**Sliding arm that sets a field robot's wheel track**

Datum: the knee, where the arm's level axis meets that of the riser to the wheel.

- Riser: a 100 × 80 × 8 mm hollow section, 80 mm deep, climbing outward at 40°.
- Axle beam: the arm slides in it. Its inside is 104 mm wide and 84 mm high, and its mouth lies 17 to 192 mm inboard of the knee, depending on the track.
- At the narrowest track a pivot tube inside the beam begins 432 mm inboard of the knee.
- Clamping: two M16 bolts from above, 217 and 317 mm inboard, pull the arm against the beam's roof. They screw into a bar 64 mm wide and 20 mm thick inside the arm.
- Set screws bear on its flanks and underside.
- Load: 7.4 kN m of upward bending at the beam's mouth, at the widest track.
- Greased, but muddy. 160 a year.

A hollow section slides well, resists twist and leaves room for the tapped bar. I take 100 × 80 × 8 mm in S355: it fits the beam with 2 mm at each flank, and it matches the riser wall for wall at the knee.

Bending is worst near the beam's mouth, where a bolt hole also weakens the top wall. There the section modulus is about 50 cm³, so 7.4 kN m gives roughly 150 MPa, well under the steel's 355.

The tube is sawn square at the inner end, 422 mm from the knee, which leaves 10 mm to the pivot tube at the narrowest track. The outer end is mitred at 20°, half the riser's angle, so both cut faces have the same outline and the weld runs wall on wall.

Two 17.5 mm holes go through the top wall only. The bottom wall stays whole for the set screws.

CAD program (FreeCAD, mm):

```python
"""Arm tube."""

import math

import FreeCAD as App
import Part
from FreeCAD import Vector

CLEAR = {3: 3.4, 4: 4.5, 5: 5.5, 6: 6.6, 8: 9, 10: 11, 12: 13.5, 16: 17.5}  # ISO 273 clearance holes
HOUSING_FACE = 112
CROWN_TOP = 965
BEAM_Z = 850
BEAM = (120, 100, 8)
ARM, ARM_TIP, RISE = (100, 80, 8), -855, 40
ARM_Z = BEAM_Z + BEAM[1] / 2 - BEAM[2] - ARM[1] / 2
CLAMP_BOLTS = (-750, -650)
HEAD_IN = -215
HEAD_END_T = 20
HEAD_H = 118
DECK_Z = CROWN_TOP + HOUSING_FACE
RISER_Z = DECK_Z - HEAD_H / 2
RISER_RUN = (RISER_Z - ARM_Z) / math.tan(math.radians(RISE))
KNEE = HEAD_IN - HEAD_END_T - RISER_RUN


def rounded_bar(width, height, radius, start, end):
    """A bar along x with rounded long edges, centred on the x axis."""
    bar = Part.makeBox(end - start, width, height, Vector(start, -width / 2, -height / 2))
    return bar.makeFillet(radius, [e for e in bar.Edges if e.BoundBox.XLength > 1])


def tube(section, start, end):
    width, height, wall = section
    outer = rounded_bar(width, height, 2 * wall, start, end)
    inner = rounded_bar(width - 2 * wall, height - 2 * wall, wall, start, end)
    return outer.cut(inner)


def mitre(shape, at, angle, side):
    """Saws off what lies beyond x = at on that side; the cut leans by angle toward +x at the top."""
    saw = Part.makeBox(400, 400, 800, Vector(min(0, side * 400), -200, -400))
    saw.rotate(Vector(0, 0, 0), Vector(0, 1, 0), angle)
    saw.translate(Vector(at, 0, 0))
    return shape.cut(saw)


part = tube(ARM, ARM_TIP - KNEE, 30)
part = mitre(part, 0, -RISE / 2, 1)
for x in CLAMP_BOLTS:
    part = part.cut(Part.makeCylinder(CLEAR[16] / 2, ARM[1], Vector(x - KNEE, 0, 0)))

result = part
Part.show(result)
```
